Each rotor of a small drone has two blades that swing freely and fold together. This part joins them to the motor. Datum: motor's top face, z up, on the axis.

- Motor: a spigot 3 mm across and 2.5 mm high; two M2 threads, 2.4 mm deep, at y ±5.5 mm. Screws are M2 × 4 with heads 4 mm across and 1.6 mm high.
- Blades: eyes 7.5 mm across, 3.2 mm thick, bore 3.85 mm, pivots at x ±6 mm. They swing over the screw heads and must stop at 105° either way from straight out.
- A cap closes the blades in from above, with a 1.7 mm screw at each pivot.
- 9,500 rpm; each blade weighs about 1.7 g, centred 37 mm from the axis.
- Thrust 2.2 N, torque 0.026 N·m.
- 200,000 a year.

At 9,500 rpm a blade pulls with 0.0017 × 0.037 × 995² = 62 N. Each pivot is a 3.6 mm boss moulded on the hub. Round its screw hole it has 8.7 mm², so even alone it sees 7 MPa in shear. The eye pulls 1.7 mm above its foot, where the section modulus is 4.5 mm³, and bends it with 62 × 1.7 / 4.5 = 23 MPa; the cap supports its other end. PA6-GF30 carries that with room for knocks.

The plan is a cross: one arm for the pivots and one with ears for the motor screws. The base is 3.3 mm thick, and the screw heads sit on seats at 1.6 mm, so they end just below the surface that the blades sweep. That also leaves the M2 × 4 screws exactly their 2.4 mm of thread.

The bosses stand 3.4 mm high and give each eye 0.2 mm of play. A post between them, 3.6 mm wide, stops the blades. Left whole, its ends would hang 0.2 mm over the recesses of the motor screws: a 4 mm head would foul the post by up to 0.1 mm on its way down, and the core pins that form the recesses couldn't be drawn. So both recesses run on upward through the post's ends to its top at 6.7 mm, nowhere narrower than 4.2 mm and with the same draft; they miss the post's corners, which stop the blades.

A blind hole underneath centres the hub on the spigot, so the screws need not.

The part in build123d (millimetres):

```python
"""Propeller hub."""

import math
from build123d import *

SIDES = (1, -1)
DRAFT = 1  # on walls
BOSS_DRAFT = 0.6  # on bosses, ribs and bores
PILOT = 0.8  # of a thread-forming screw's diameter
LEAD_IN = 0.3
SMALL_SCREW = 1.7
SPIGOT, PROP_SCREW_R = 3, 5.5
PIVOT_R, PIVOT_D, EYE_R, EYE_THICK, EYE_PLAY = 6, 3.6, 3.75, 3.2, 0.1
HUB_THICK = 3.3
HUB_EAR = 3.6
HUB_SEAT = 1.6
HUB_POST = 3.6


def tan(degrees):
    return math.tan(math.radians(degrees))


def both_sides(places):
    return [(side * x, y) for x, y in places for side in SIDES]


def Post(d, root, tip, draft=BOSS_DRAFT, mode=Mode.ADD):
    """A drafted boss, or the hole that a core pin leaves: d across at the height tip, wider toward the height root."""
    way = Plane((0, 0, root), z_dir=(0, 0, tip - root))
    return BasePartObject(Solid.make_cone(d / 2 + abs(tip - root) * tan(draft), d / 2, abs(tip - root), way), mode=mode)


def Block(width, length, r, root, tip, draft=DRAFT, mode=Mode.ADD):
    """A drafted block or pocket with corner radius r: width x length at the height tip, wider toward the height root."""
    with BuildPart(mode=Mode.PRIVATE) as block:
        for z in (root, tip):
            grown = abs(tip - z) * tan(draft)
            with BuildSketch(Plane.XY.offset(z)):
                if r:
                    RectangleRounded(width + 2 * grown, length + 2 * grown, r + grown)
                else:
                    Rectangle(width + 2 * grown, length + 2 * grown)
        loft(ruled=True)
    return BasePartObject(block.part, mode=mode)


def Bore(d, low, high, mode=Mode.SUBTRACT):
    """A straight hole between two heights."""
    return BasePartObject(Solid.make_cylinder(d / 2, high - low, Plane.XY.offset(low)), mode=mode)


FORK = EYE_THICK + 2 * EYE_PLAY
PIVOTS = both_sides([(PIVOT_R, 0)])
HUB_SCREWS = [(0, side * PROP_SCREW_R) for side in SIDES]

with BuildPart() as hub:
    for z in (0, HUB_THICK):
        grown = (HUB_THICK - z) * tan(DRAFT)
        with BuildSketch(Plane.XY.offset(z)) as cross:
            SlotCenterToCenter(2 * PIVOT_R, 2 * (EYE_R + grown))
            SlotCenterToCenter(2 * PROP_SCREW_R, 2 * (HUB_EAR + grown), rotation=90)
            fillet(cross.vertices().filter_by(lambda corner: abs(corner.X) < 4 and abs(corner.Y) < 4), 1 - grown)
    loft(ruled=True)
    with Locations(*PIVOTS):
        Post(PIVOT_D, HUB_THICK, HUB_THICK + FORK)
    chamfer(hub.edges().group_by(Axis.Z)[-1], LEAD_IN)
    with Locations(*PIVOTS):
        Bore(PILOT * SMALL_SCREW, -1, 10)
    Block(HUB_POST, 2 * EYE_R - 0.4, 0.8, HUB_THICK, HUB_THICK + FORK)  # stops the blades
    Post(SPIGOT + 0.05, 0, 2.7, mode=Mode.SUBTRACT)
    Post(SPIGOT, 0, LEAD_IN + 0.1, draft=45, mode=Mode.SUBTRACT)
    with Locations(*HUB_SCREWS):
        Post(4.2, HUB_THICK + FORK, HUB_SEAT, mode=Mode.SUBTRACT)  # up through the post's ends, so that screw and core pin pass
        Bore(2.2, -1, HUB_THICK)

result = hub.part
```
